- Side wall of an arc chute in a 400 V switch. Two cheeks, 26 mm apart over their outer faces, hold the plates that split the arc. Six chutes a switch: 240,000 cheeks a year.
- Datum: rotor axis, measured forward and up. Rear chutes are the same, turned by 180°.
- Five steel plates, 1 mm thick, stand radially at 35° to 55° above horizontal, 5° apart, from 25 to 47 mm out. Each has 3 mm wide tabs at 30.5 and 44 mm; the outer ones are staked over.
- An end wall 1.5 mm thick stands 42 mm forward, with 5 mm high tabs at 20 and 41 mm up.
- The housing's front wall lies 15 to 18 mm forward. Its window runs from 14 mm up to 26.5 mm, with the top edge bevelled to 30 mm at the outer face. Above it a post fills 12 to 18 mm forward. The housing closes from both sides and must trap the cheek without fasteners.
- Keep clear of the 14 mm radius drum and of a front plate 49.5 mm forward.

An arc burns between the two cheeks, so each is a flat SMC plate, 1.5 mm thick: glass-reinforced thermoset that insulates and does not melt. Compression moulding forms outline and slots together.

- **Tail:** it passes through the window and hooks behind the wall below and the post above, with 0.3 mm of play. Once the housing is closed the chute cannot pull out forward.
- **Bevelled notch:** the upper edge follows the window's bevel. A level edge at 26.2 mm would break into the inner slot of the steepest plate; the bevel leaves about 1.5 mm there.
- **Plate slots:** ten, each 3.3 x 1.2 mm, in two arcs. Two tabs a side stop each plate from turning. The webs between inner slots are still 1.3 mm at their narrowest.
- **End wall slots:** two of 5.3 x 1.8 mm.
- **Reach:** the cheek ends 45 mm forward, 4.5 mm short of the front plate, and 47.5 mm up.

The part in CadQuery (millimetres):

```python
"""Chute cheek."""

import cadquery as cq

PLAY, RUNNING = 0.2, 0.3
CASE_D = 36
ROOM_D = 30
SEAT_W = 6
SEAT_LOW = 26.5
CHUTE_T = 1.5
CHUTE_FRONT, CHUTE_LOW, CHUTE_TOP = -45, 14, 47.5
FRONT_AT, FRONT_TABS, FRONT_TAB = -42, (20, 41), 5
LINTEL_BEVEL, HOOK_W = (2.5, 3.5), 4
SPLITTERS, SPLITTER_T = (125, 130, 135, 140, 145), 1  # a fan about the shaft, across the opening gap
SPLITTER_TABS = (30.5, 44)
TAB_W = 3


def lintel(play=0):
    """The bevelled top of a chute's window, from the inside to the front."""
    return [(LINTEL_BEVEL[0] - CASE_D / 2 - play, SEAT_LOW - play), (-CASE_D / 2 - play, SEAT_LOW + LINTEL_BEVEL[1] - play)]


low, wall, post = CHUTE_LOW + RUNNING, RUNNING - ROOM_D / 2, RUNNING + SEAT_W - CASE_D / 2

# its tail hooks behind the wall, below and above the window
result = (
    cq.Workplane("XY")
    .polyline([
        (CHUTE_FRONT, low), (wall, low), (wall, low - 3), (wall + HOOK_W, low - 3), (post + HOOK_W, low + 1),
        (post + HOOK_W, SEAT_LOW + HOOK_W), (post, SEAT_LOW + HOOK_W), (post, SEAT_LOW - RUNNING), *lintel(RUNNING),
        (-CASE_D / 2 - RUNNING, CHUTE_TOP), (CHUTE_FRONT, CHUTE_TOP),
    ])
    .close()
    .extrude(CHUTE_T)
)
for tab in SPLITTER_TABS:
    result = (
        result.polarArray(tab, SPLITTERS[0], SPLITTERS[-1] - SPLITTERS[0], len(SPLITTERS))
        .rect(TAB_W + RUNNING, SPLITTER_T + PLAY)
        .cutBlind(CHUTE_T)
    )
result = (
    result.pushPoints([(FRONT_AT, height) for height in FRONT_TABS])
    .rect(CHUTE_T + RUNNING, FRONT_TAB + RUNNING)
    .cutBlind(CHUTE_T)
)
```
